- One of two hoops on which a bun rack stands on a toaster's top. 300,000 a year.
- Datum: the middle plane of the rack's rim, z upward, y across from the rack's centre line.
- The rim, 2.5 mm wire, passes over the hoop at y = ±43 and is welded to it.
- The toaster's top is a shallow crown. At this end its surface is 31.7 mm below the datum, at 47 to 48 mm from the centre line.
- A straight 2 mm tie wire crosses both uprights on the inside, 29.2 mm below the datum, and is welded to them. It reaches y = ±49.5.
- Load: up to 3.7 N, with 300 g of buns at this end of the rack.
- It stands on warm polished steel, and is lifted off often.

I need two feet and a cross member under the rim, and one wire bent twice gives all three. It is 2.5 mm mild steel, chromed with the rest of the rack after welding.

The cross member's centre line is 2.5 mm below the datum, so it just touches the rim's wire for a cross-wire weld. The uprights stand at y = ±48. With a bend radius of 4 mm the cross member is straight to y = ±44, so both welds at 43 fall on straight wire.

The uprights end 31.8 mm below the datum, on the crown, and the tie wire crosses them 2.6 mm above their tips to keep them from spreading.

The crown slopes by 6° under the uprights, so wire cut off square would stand on a sharp edge, which would scratch the polished steel as the rack is set down and lifted off. Both ends are therefore rounded to a radius of 1.25 mm, ahead of chroming. A round end touches almost under the wire's middle, where the crown lies 0.1 mm lower than under a square end's inner edge, so the tips reach down that much further and the rack keeps its height. The other hoop stands on the same steel, and I ask its designer for the same round ends, with their tips 30.1 mm below the datum.

Strength is no problem: half of 3.7 N acts 5 mm from each upright, which is 9 Nmm or about 6 MPa.

The part in FreeCAD (millimetres):

```python
"""Rack long leg."""

import FreeCAD as App
import Part
from FreeCAD import Vector
from math import sqrt

CROWN_R = 1000
CROWN_Z = 192
FIELD_H = 3
SLOT_X = -11
RACK_Z = 221.5
WIRE = 2.5
RACK_BEND = 4
LEG_X = 80.5
LEG_Y = 48


def crown_z(x, y, rise=0):
    """Height of the crown, or of a surface that lies by rise above it."""
    return CROWN_Z - CROWN_R + sqrt((CROWN_R + rise) ** 2 - x * x - y * y)


def foot_centre_z(s):
    """Centre of the legs' round ends, where they stand on the crown at that end."""
    return crown_z(abs(SLOT_X + s * LEG_X), LEG_Y, FIELD_H + WIRE / 2)


foot = foot_centre_z(-1) - RACK_Z

p1 = Vector(0, -LEG_Y, foot)
p2 = Vector(0, -LEG_Y, -WIRE - RACK_BEND)
p3 = Vector(0, -LEG_Y + RACK_BEND, -WIRE)
p4 = Vector(0, LEG_Y - RACK_BEND, -WIRE)
p5 = Vector(0, LEG_Y, -WIRE - RACK_BEND)
p6 = Vector(0, LEG_Y, foot)

# Middle of each bend, measured in from the corner
m = RACK_BEND * (1 - sqrt(0.5))

path = Part.Wire([
    Part.LineSegment(p1, p2).toShape(),
    Part.Arc(p2, Vector(0, -LEG_Y + m, -WIRE - m), p3).toShape(),
    Part.LineSegment(p3, p4).toShape(),
    Part.Arc(p4, Vector(0, LEG_Y - m, -WIRE - m), p5).toShape(),
    Part.LineSegment(p5, p6).toShape(),
])

# Half balls round the ends, so that no edge scratches the crown
ends = [Part.makeSphere(WIRE / 2, p, Vector(0, 0, 1), -90, 0, 360) for p in (p1, p6)]

profile = Part.Wire([Part.makeCircle(WIRE / 2, p1, Vector(0, 0, 1))])
leg = path.makePipeShell([profile], True, False)

result = leg.multiFuse(ends).removeSplitter()
Part.show(result)
```
